- Three of these carry the optical base of a spectrophotometer above its chassis floor: 6,000 a year.
- Below: a flat 2 mm steel floor. An M4 screw comes up through it and reaches 8 mm into the leg.
- Above: the flat underside of a cast aluminium plate, 30 mm over the floor. An M4 screw comes down through it and reaches 6 mm in.
- Both screws lie on one vertical axis.
- Load: about 5 kg of optics, shared by the three. The floor is thin and must not be dented or tilted locally.
- Dry, indoors, out of sight.

On average a leg carries only 50 / 3 = 17 N, so strength doesn't size it. The thin floor does: a slim post would let the optics rock on a small patch of sheet. A diameter of 25 mm gives a broad, flat seat at both ends.

It is a plain length of 6061 bar, faced and parted on the lathe at 30 mm. Turned ends are square to the axis, and legs from one setting match in length, which keeps the optics level. In aluminium one weighs about 40 g; steel would weigh nearly three times that for nothing gained.

Both ends are tapped M4, 10 mm deep. That takes the longer screw with 2 mm to spare and leaves 10 mm solid between the threads. Indoors and hidden, the bare metal needs no coating.

The model, in OpenSCAD:

```openscad
// Leg. Wide, to spread the optics' weight over the floor.

$fn = 96;

LEG = 30;
LEG_D = 25;
TAP_D = 4;
TAP_DEPTH = 10;
eps = 0.01;

difference() {
    cylinder(d = LEG_D, h = LEG);

    // tapped bores, one in each end
    translate([0, 0, -eps])
        cylinder(d = TAP_D, h = TAP_DEPTH + eps);
    translate([0, 0, LEG - TAP_DEPTH])
        cylinder(d = TAP_D, h = TAP_DEPTH + eps);
}
```
